The line's cable lug needs a place to bolt on at the top of a 100 A outdoor fuse cutout. Datum: the frame bolt's centre on the outer face of a silvered copper contact strip.

- The strip is 24 mm wide and ends 12 mm below the bolt. Current must pass straight from it into this part.
- A steel plate begins 14 mm above the bolt, and level with the bolt beyond 19 mm to one side. Stay clear of it.
- Frame bolt: M8 carriage bolt, 20 mm head, 8 mm square neck 3 mm long. The head bears on this part.
- Cable stud: the same kind of bolt, 51 mm out from the strip, pointing down, parallel to the strip's face. It must not turn as its nut is tightened from below.
- The cable may pull with 100 N, up or down at the stud.
- Rain, ice, −40 to +40 °C; 20,000 needed a year.

An L-shaped copper strap does the whole job: one leg lies on the contact strip, the other carries the stud. It is stamped from 32 × 5 mm ETP copper and tinned against weather.

Both holes are 9 mm squares that hold the carriage bolts' necks. The 3 mm neck ends inside the 5 mm plate, so the nuts clamp metal and not the neck.

The upright leg stops 12 mm above the bolt, 2 mm short of the steel plate. The bend has a 5 mm inside radius and starts 13.5 mm below the bolt. That keeps the whole lap flat and clears the 10 mm radius of the bolt head.

The cable's 100 N at 48.5 mm gives 4.9 N·m. On the 96 mm³ left beside the square hole that is 51 MPa, which half-hard copper takes easily. Current density there is only 0.9 A/mm².

The model, in build123d:

```python
"""Upper terminal.

The origin is on the frame bolt's axis, 8 mm behind the contact strip's outer face. Y points up, and the stud's leg runs out along -X."""

from build123d import *

INSERT_T = 8
SQUARE_HOLE = 9
HOOD_T = 2.5
STRIP_T = 1.5
FOOT = 12
HOOD_IN = -INSERT_T / 2
HOOD_OUT = HOOD_IN - HOOD_T
STRIP_OUT = HOOD_OUT - STRIP_T
TERMINAL_T = 5
UPPER_W = 32
UPPER_LEG_Y = -21
UPPER_STUD_X = -59
DOWN = (Align.CENTER, Align.CENTER, Align.MAX)
FROM_X = Rot(0, -90, 0)
TO_Y = Rot(-90, 0, 0)


def strip(middle, thick, radius):
    """The section of a bent strip from its middle line and inside radius."""
    with BuildSketch() as sketch:
        with BuildLine():
            FilletPolyline(*middle, radius=radius + thick / 2)
        trace(line_width=thick)
    return sketch.sketch


def prism(face, start, end, plane=Plane.XY, taper=0):
    with BuildPart() as part:
        with BuildSketch(plane.offset(start)):
            add(face)
        extrude(amount=end - start, taper=taper)
    return part.part


def terminal(middle, wide, bolts):
    with BuildPart() as bracket:
        add(prism(strip(middle, TERMINAL_T, TERMINAL_T), -wide / 2, wide / 2))
        with Locations(*bolts):  # square, for the carriage bolts' necks
            Box(SQUARE_HOLE, SQUARE_HOLE, TERMINAL_T, align=DOWN, mode=Mode.SUBTRACT)
    return bracket.part


UPPER_BOLT = Pos(STRIP_OUT - TERMINAL_T, 0) * FROM_X
UPPER_STUD = Pos(UPPER_STUD_X, UPPER_LEG_Y + TERMINAL_T / 2) * TO_Y  # M8 stud for a DIN 46235 cable lug

x = STRIP_OUT - TERMINAL_T / 2

result = terminal([(x, FOOT), (x, UPPER_LEG_Y), (UPPER_STUD_X - FOOT, UPPER_LEG_Y)], UPPER_W, [UPPER_BOLT, UPPER_STUD])
```
